- Job: gives a tank's outlet fitting a thread and a sealing face. One tank holds hydraulic oil, the other diesel.
- Tank wall: 3 mm mild steel sheet with a 54 mm hole, which is the datum.
- Fitting: M36 x 2 stud, 18 mm long, under a 46 mm round flange that seals on a flat face. A strainer 32 mm across goes in through the same opening.
- The fitting carries a stop cock and a hose, on a vehicle that shakes.
- Hot oil at up to about 90 °C. No leaks.
- 60 a year.

A 3 mm wall holds barely one and a half turns of an M36 x 2 thread, so the thread needs a thick ring of its own. I turn it from S235 bar, which welds to the tank without special filler, and tap it right through. The strainer then passes through the thread.

The outside is 53.8 mm, 0.1 mm clear all round in the 54 mm hole, so the ring drops in and the weld has almost no gap to bridge. That leaves 8.9 mm of steel round the thread, enough to keep it round while it is welded.

At 24 mm long it takes the whole 18 mm stud, and still leaves room to set the weld away from the sealing face. The outer edges are broken by 1 mm. The end face stays flat out to 51.8 mm, so the 46 mm flange seals fully on it.

The part in CadQuery (millimetres):

```python
"""Outlet boss. z runs out of the tank along the hole's axis, from the ring's inner end; the tank wall's outer face is at z = 9, the sealing face at z = 24."""

import cadquery as cq

WELD_GAP = 0.1  # all round, where the ring is pushed into the tank's hole before welding
BULKHEAD_D = 36
BOSS_L = 24
LARGE_BOSS_D = 54

outer = LARGE_BOSS_D - 2 * WELD_GAP
bore = BULKHEAD_D
length = BOSS_L
edge = 1

result = (
    cq.Workplane("XY")
    .circle(outer / 2)
    .extrude(length)
    .faces("<Z or >Z")
    .edges()
    .chamfer(edge)
    .cut(cq.Workplane("XY").circle(bore / 2).extrude(length))
)
```
